This plate closes the right end of a pneumatic gripper, holds its guides and a fixed piston rod, and leads air at up to 7 bar to both sides of the piston. Positions are (y, z) from the rod's axis on the inner face. The rod enters 14 mm, with a 10.5 × 1.5 O-ring round a neck in the first 2 mm and an M12 × 1 thread beyond; an air tube inside it runs on to 21 mm deep in an 8.44 mm bush, and the second line is the ring round that tube. Guides of 20 mm, with M8 threads in their ends, sit at (38, ±28) and one of 25 mm, with M10, at (−49, 0), with 10 mm air tubes at (43, ±8). A base from y = 73 rearward has M10 threads at (83, ±32), and a cover has an M5 thread at (62, 0) and 5 mm dowels at (58.5, ±29.5). Two quarter-inch ports, 32 mm apart, face +z. The rod brings up to 3.3 kN; 40 a year.

Sockets, ports and crossing air ways in one piece suit a milled block of 6061, anodised. Every air way is a straight drilling.

Two 11.8 mm galleries run in from the rear at z = ±13.5. The upper one meets the first port and, through two 4.2 mm drillings, the end of the inner tube. The lower one meets the second port through an 8 mm drop, and a 4.2 mm drilling leads from it into the socket at the rod's end. Their open ends are threaded for plugs.

The front part is 27 mm thick to hold the port threads, and the rear 23 mm. The guides sink 4 mm into their sockets. The rod's thread, 12 mm long, sees about 3,300 / (π × 12 × 12) = 7 MPa. A ledge 1.5 mm deep takes the end of the base, and one of the two cover dowels has a slot, so the pair can't bind.

The part in FreeCAD (millimetres):

```python
"""Right end plate. Its inner face is x = 0."""

import math
import FreeCAD as App
import Part
from FreeCAD import Vector

LEAD, SEAL_LEAD = 0.5, 0.3  # lead-in of seats and spigots, and of small seats for O-rings
CLEAR = {4: 4.5, 5: 5.5, 6: 6.6, 8: 9, 10: 11}  # ISO 273 medium
SINK = {4: 8, 5: 10, 6: 11, 8: 14, 10: 17}  # counterbores for ISO 4762
PIPE_D = 13.157
PIPE_DRILL = 11.8
PIPE_DEPTH = 12.5
COVER_DOWEL = 5
SLIP = 0.02
DOWEL_FLOAT = 1  # a slot for the second dowel of a pair is so much longer than wide
HALF_WIDTH = 43
LEDGE_Y = 73
LEDGE = 1.5
LEDGE_PLAY = 0.05
NOSE_Y, NOSE_Z, PLATE_CORNER = -66, 14, 3  # narrow front end
REAR_D = 20
FRONT_D = 25
REAR_GUIDES, FRONT_GUIDE = [(38, 28), (38, -28)], (-49, 0)  # y, z
GUIDE_SOCKET = 4
CROSS_TUBES = [(43, 8), (43, -8)]  # carry the air to the far end
CROSS_D = 10
CROSS_BORE = 6
CROSS_SOCKET = 6
BASE_SCREWS = [(83, 32), (83, -32)]
END_T, END_REAR_Y = 23, 93
PAD_T, PAD_Y, PAD_Z, PAD_FILLET = 27, 25, 35, 4.5  # the thicker front part, with the ports
PAD_LAND_Z = PAD_Z + 1.5  # where the pad stands out, its fillet ends in a land
SLOPE_Y, SLOPE_ROUND = -36, 12
NOTCH_X, NOTCH_Y, NOTCH_Z, NOTCH_R = 12, 74, 23, 4.5  # for the heads of the base screws
PORT_X, CLOSE_PORT_Y, OPEN_PORT_Y = 16.5, 12, -20
RECESS_X, RECESS_Y, RECESS_DEPTH, RECESS_R = 10, (-12.5, 4.5), 0.5, 2.5  # between the ports
REAR_SINK_X, FRONT_SINK_X = 14.5, 16.5  # seats of the guide screws
COVER_END_SCREW, COVER_END_X = (62, 0), 11  # holds the rack cover: y and z, and its seat
COVER_DOWELS, COVER_DOWEL_DEPTH = [(58.5, 29.5), (58.5, -29.5)], 9  # y, z
ROD_TAP, ROD_CHAMBER, FEED_SEAT, FEED_SEAT_D = 15.5, 17, 24, 8.5  # steps of the rod's socket
GALLERY_X, GALLERY_Z, CLOSE_GALLERY_Y, OPEN_GALLERY_Y = 13, 13.5, -2, -19
DROP_D, LINK_DEPTH, DRILL_POINT = 8, 15, 118  # cross drillings
CLOSE_FEED_X, FEED_PLUG = 22, 5  # plugged drilling between the ports, down to the feed tube
OPEN_FEED_X, FEED_END_Z, FEED_DRILL, FEED_TAP = 14.8, 3, 4.2, 7  # drillings into the rod's socket
CLOSE_LINK, CLOSE_LINK_DEPTH = (0, GALLERY_Z), CLOSE_FEED_X - 1  # from the inner face, through the upper gallery to that drilling
AIR_WAYS = [("+Y", END_REAR_Y, (GALLERY_X, GALLERY_Z), PIPE_DRILL, END_REAR_Y - CLOSE_GALLERY_Y, PIPE_D, PIPE_DEPTH),
            ("+Y", END_REAR_Y, (GALLERY_X, -GALLERY_Z), PIPE_DRILL, END_REAR_Y - OPEN_GALLERY_Y, PIPE_D, PIPE_DEPTH),
            ("+Z", PAD_Z, (PORT_X, CLOSE_PORT_Y), PIPE_DRILL, PAD_Z - GALLERY_Z, PIPE_D, PIPE_DEPTH),
            ("+Z", PAD_Z, (PORT_X, OPEN_PORT_Y), PIPE_DRILL, PIPE_DEPTH + 3, PIPE_D, PIPE_DEPTH),
            ("+Z", PAD_Z, (PORT_X, OPEN_PORT_Y), DROP_D, PAD_Z + GALLERY_Z, 0, 0),
            ("+Z", PAD_Z - RECESS_DEPTH, (CLOSE_FEED_X, 0), FEED_DRILL, PAD_Z - RECESS_DEPTH - FEED_END_Z, FEED_PLUG, FEED_TAP),
            ("-Z", -PAD_Z, (OPEN_FEED_X, 0), FEED_DRILL, PAD_Z - FEED_END_Z, FEED_PLUG, FEED_TAP)]
ROD_THREAD = 12
ROD_PITCH = 1
ROD_NECK = 2
ROD_SEAT_D = 13.2
WAYS = {"+X": Vector(1, 0, 0), "-X": Vector(-1, 0, 0), "+Y": Vector(0, 1, 0),
        "-Y": Vector(0, -1, 0), "+Z": Vector(0, 0, 1), "-Z": Vector(0, 0, -1)}


def on(way, level, points):
    """Places on a face that looks along way: point and direction into the material.
    Each point is given by its other two coordinates."""
    k = "XYZ".index(way[1])
    return [(Vector(*p[:k], level, *p[k:]), WAYS[way] * -1) for p in points]


def drilled(place, d, depth, lead=0):
    p, into = place
    tools = [Part.makeCylinder(d / 2, depth, p, into)]
    if lead:
        tools.append(Part.makeCone(d / 2 + lead, d / 2, lead, p, into))
    return tools


def slot_outline(p, into, along, d):
    across = along.cross(into) * (d / 2)
    end = along * (DOWEL_FLOAT / 2)
    tip = along * (DOWEL_FLOAT / 2 + d / 2)
    a, b, c, e = p + end + across, p + end - across, p - end - across, p - end + across
    return Part.Wire([Part.Arc(a, p + tip, b).toShape(),
                      Part.LineSegment(b, c).toShape(),
                      Part.Arc(c, p - tip, e).toShape(),
                      Part.LineSegment(e, a).toShape()])


def slotted(place, d, depth, way):
    """The slot for a dowel, long along way, with its lead-in."""
    p, into = place
    slot = Part.Face(slot_outline(p, into, WAYS[way], d)).extrude(into * depth)
    mouth = Part.makeLoft([slot_outline(p, into, WAYS[way], d + 2 * LEAD),
                           slot_outline(p + into * LEAD, into, WAYS[way], d)], True, True)
    return [slot, mouth]


def passage(place, d, depth):
    """A drilling with its point, which opens into another."""
    p, into = place
    point = Part.makeCone(d / 2, 0, d / 2 / math.tan(math.radians(DRILL_POINT / 2)), p + into * depth, into)
    return drilled(place, d, depth) + [point]


def core(d, pitch):
    """The tap drill."""
    return round(d - pitch + 0.01, 1)


def counterbored(place, d, sink, through):
    return drilled(place, CLEAR[d], through) + drilled(place, SINK[d], sink)


def block(x, y, z):
    """A box between pairs of coordinates."""
    return Part.makeBox(abs(x[1] - x[0]), abs(y[1] - y[0]), abs(z[1] - z[0]),
                        Vector(min(x), min(y), min(z)))


def rounded(box, r, way):
    """The box with its edges along way rounded."""
    edges = [e for e in box.Edges
             if abs((e.Vertexes[1].Point - e.Vertexes[0].Point).dot(WAYS[way])) > 1e-6]
    return box.makeFillet(r, edges)


def near(shape, y, z):
    """The edges through the thickness at y and at z on both sides."""
    return [e for e in shape.Edges
            if any((e.CenterOfMass - Vector(PAD_T / 2, y, s * z)).Length < 0.001 for s in (1, -1))]


def end_body():
    half = [(END_REAR_Y, HALF_WIDTH), (PAD_Y, HALF_WIDTH), (PAD_Y, PAD_Z), (SLOPE_Y, PAD_Z), (NOSE_Y, NOSE_Z)]
    points = [Vector(0, y, z) for y, z in half] + [Vector(0, y, -z) for y, z in reversed(half)]
    body = Part.Face(Part.makePolygon(points + points[:1])).extrude(Vector(PAD_T, 0, 0))
    body = body.makeFillet(PAD_FILLET, near(body, PAD_Y, PAD_Z))
    body = body.makeFillet(SLOPE_ROUND, near(body, SLOPE_Y, PAD_Z))
    return body.makeFillet(PLATE_CORNER, near(body, NOSE_Y, NOSE_Z))


def end_notches():
    return [rounded(block((NOTCH_X, NOTCH_X + END_T), (NOTCH_Y, NOTCH_Y + 2 * HALF_WIDTH),
                          (s * NOTCH_Z, s * (NOTCH_Z + 2 * HALF_WIDTH))), NOTCH_R, "+X")
            for s in (1, -1)]


def port_recess():
    return rounded(block((RECESS_X, RECESS_X + PAD_T), RECESS_Y, (PAD_Z - RECESS_DEPTH, PAD_Z)), RECESS_R, "+Z")


width = (-HALF_WIDTH, HALF_WIDTH)
plate = end_body()
cuts = [block((END_T, PAD_T), (PAD_Y, END_REAR_Y), width)]
for s in 1, -1:
    cuts.append(block((END_T, PAD_T), (PAD_Y - PAD_FILLET, PAD_Y), (s * PAD_LAND_Z, s * HALF_WIDTH)))
cuts.append(block((0, LEDGE), (LEDGE_Y - LEDGE_PLAY, END_REAR_Y), width))
cuts += end_notches()
cuts.append(port_recess())
for place in on("+X", PAD_T, BASE_SCREWS):
    cuts += drilled(place, CLEAR[10], PAD_T)
for place in on("+X", PAD_T, REAR_GUIDES):
    cuts += counterbored(place, 8, PAD_T - REAR_SINK_X, PAD_T)
for place in on("+X", PAD_T, [FRONT_GUIDE]):
    cuts += counterbored(place, 10, PAD_T - FRONT_SINK_X, PAD_T)
for place in on("+X", PAD_T, [COVER_END_SCREW]):
    cuts += counterbored(place, 5, PAD_T - COVER_END_X, PAD_T)
hole, slot = on("-X", 0, COVER_DOWELS)
cuts += drilled(hole, COVER_DOWEL + SLIP, COVER_DOWEL_DEPTH, LEAD)
cuts += slotted(slot, COVER_DOWEL + SLIP, COVER_DOWEL_DEPTH, "+Z")
for place in on("-X", 0, REAR_GUIDES):
    cuts += drilled(place, REAR_D, GUIDE_SOCKET, LEAD)
for place in on("-X", 0, [FRONT_GUIDE]):
    cuts += drilled(place, FRONT_D, GUIDE_SOCKET, LEAD)
for place in on("-X", 0, CROSS_TUBES):
    cuts += drilled(place, CROSS_D, CROSS_SOCKET, LEAD)
    cuts += passage(place, CROSS_BORE, LINK_DEPTH)
for place in on("-X", 0, [(0, 0)]):
    cuts += drilled(place, ROD_SEAT_D, ROD_NECK, SEAL_LEAD)
    cuts += drilled(place, ROD_THREAD, ROD_TAP)
    cuts += drilled(place, core(ROD_THREAD, ROD_PITCH), ROD_CHAMBER)
for place in on("-X", ROD_CHAMBER, [(0, 0)]):
    cuts += drilled(place, FEED_SEAT_D, FEED_SEAT - ROD_CHAMBER, LEAD)
for place in on("-X", 0, [CLOSE_LINK]):
    cuts += passage(place, FEED_DRILL, CLOSE_LINK_DEPTH)
    cuts += drilled(place, FEED_PLUG, FEED_TAP)
for way, level, point, d, depth, thread, length in AIR_WAYS:
    for place in on(way, level, [point]):
        cuts += passage(place, d, depth)
        if thread:
            cuts += drilled(place, thread, length)
for tool in cuts:
    plate = plate.cut(tool)

result = plate.removeSplitter()
Part.show(result)
```
